- Body of a drawer that carries 32 kg of loose stock on two ball slides.
- Datum: underside of the floor, middle of the front end.
- Cabinet posts are 642 mm apart. Each slide wants 19.05 to 19.85 mm between post and tray, after coating.
- Slide screws, M4: 21 mm up, at 64.5, 318.5 and 563.5 mm from the front end, on both sides. The slides reach 46.5 mm up.
- A front and a back plate are welded on, 637 mm apart.
- Two partitions are welded to the floor, 103 mm from the middle.
- Removable dividers, 0.6 mm thick, stand on the floor and hook into the side walls at any of 12 places, 49 mm apart, the first 49 mm from the front.
- The drawer above passes 111 mm up. Its slides reach down to 108 mm, over the tray's rims.
- Hands reach in over the sides. 400 a year.

The slides set the width. At 602.8 mm outside, the tray leaves 19.6 mm a side bare, and paint keeps it within the slides' range.

Floor and sides are one folded piece of 1.21 mm DC01, so no weld carries the load across a corner. The partitions divide the floor into strips of about 206 mm. With 314 N spread over it, a strip sees 0.00082 × 206² / 8 / (1.21² / 6) = 18 MPa. Six screws share the stock's weight, on average 52 N each.

The sides are 106 mm high, 5 mm under the next drawer and 2 mm under its slides. Their tops turn outwards by 10 mm, over the slides, which stiffens them and turns the cut edge away from the stock. An arm that reaches in still lies on that edge and on the mouths of the slots, and the laser leaves both sharp. Before it is folded, the blank is therefore brushed on both sides, which breaks its edges by 0.25 mm. Flanges of 16 mm at all four corners take the spot welds of front and back. Slots of 1.4 × 6 mm, open at the top, hold the dividers' ears. The tray is laser cut, brushed and folded, and coated once the drawer is welded.

The part in CadQuery (millimetres):

```python
"""Tray 100. The origin lies 13.52 mm in front of the brief's datum and 3.52 mm below it; y runs to the back and z up."""

import cadquery as cq

LIGHT = 1.21
SKIN = 1.52
EDGE_BREAK = 0.25  # the blank is brushed on both sides before it is folded; drawn where an arm meets its edges
M4_CLEAR = 4.5
OPENING = 321  # half the width between the posts
ZONE = 900
STEPS = 16
PITCH = ZONE / STEPS
FRONT_Y = 12
FRONT_GAP = (2, 1)
TRAY_L, TRAY_RIM, TRAY_FLANGE, TRAY_DROP = 637, 10, 16, 3
TRAY_Y = FRONT_Y + SKIN
TRAY_Z = FRONT_GAP[0] + SKIN
GRID, SLOT_W, EAR = 49, 1.4, 6
SLOT_Y = [TRAY_Y + GRID * k for k in range(1, TRAY_L // GRID)]
SLIDE_DEEP = 19.6
SLIDE_Z = 24.5
DRAWER_SCREW_Y = (78, 332, 577)
TRAY_HALF = OPENING - SLIDE_DEEP

steps = 2

top, first, last = steps * PITCH - TRAY_DROP, TRAY_Y, TRAY_Y + TRAY_L

# bottom, sides and rims: half the folded section, mirrored
tray = (
    cq.Workplane("XZ", origin=(0, last - 2 * LIGHT, 0))
    .moveTo(0, TRAY_Z)
    .lineTo(TRAY_HALF - 2 * LIGHT, TRAY_Z)
    .tangentArcPoint((TRAY_HALF, TRAY_Z + 2 * LIGHT), relative=False)
    .lineTo(TRAY_HALF, top - 2 * LIGHT)
    .tangentArcPoint((TRAY_HALF + LIGHT, top - LIGHT), relative=False)
    .lineTo(TRAY_HALF + TRAY_RIM, top - LIGHT)
    .lineTo(TRAY_HALF + TRAY_RIM, top)
    .lineTo(TRAY_HALF + LIGHT, top)
    .tangentArcPoint((TRAY_HALF - LIGHT, top - 2 * LIGHT), relative=False)
    .lineTo(TRAY_HALF - LIGHT, TRAY_Z + 2 * LIGHT)
    .tangentArcPoint((TRAY_HALF - 2 * LIGHT, TRAY_Z + LIGHT), relative=False)
    .lineTo(0, TRAY_Z + LIGHT)
    .close()
    .extrude(TRAY_L - 4 * LIGHT)
    .mirror("YZ", union=True)
)

# flanges for the spot welds of front and back
flange_plane = cq.Workplane("XY", origin=(0, first, TRAY_Z + 5))
flange_h = top - TRAY_Z - 10
flanges = (
    flange_plane.box(2 * TRAY_HALF, TRAY_L, flange_h, centered=(True, False, False))
    .edges("|Z")
    .fillet(2 * LIGHT)
    .faces("<Z or >Z")
    .shell(-LIGHT)
    .cut(flange_plane.box(2 * (TRAY_HALF - TRAY_FLANGE), TRAY_L, flange_h, centered=(True, False, False), combine=False))
)
tray = tray.union(flanges)

# slots for the dividers' ears
slots = (
    cq.Workplane("YZ")
    .pushPoints([(y, top - EAR / 2) for y in SLOT_Y])
    .rect(SLOT_W, EAR)
    .extrude(TRAY_HALF + 3, both=True)
)
screws = (
    cq.Workplane("YZ")
    .pushPoints([(y, SLIDE_Z) for y in DRAWER_SCREW_Y])
    .circle(M4_CLEAR / 2)
    .extrude(OPENING, both=True)
)
tray = tray.cut(slots).cut(screws)


def upper(p):
    """Whether a point is on the skin that faces the arm."""
    return p.z > top - 0.01 or abs(p.x) < TRAY_HALF - LIGHT + 0.01


mouths = tray.edges().filter(
    lambda e: upper(e.startPoint())
    and upper(e.endPoint())
    and min(abs(e.Center().y - y) for y in SLOT_Y) < SLOT_W
)
rims = tray.edges("|Y and (<X or >X)")  # the outermost are the rims' cut edges
result = tray.newObject([*rims.vals(), *mouths.vals()]).chamfer(EDGE_BREAK)
```
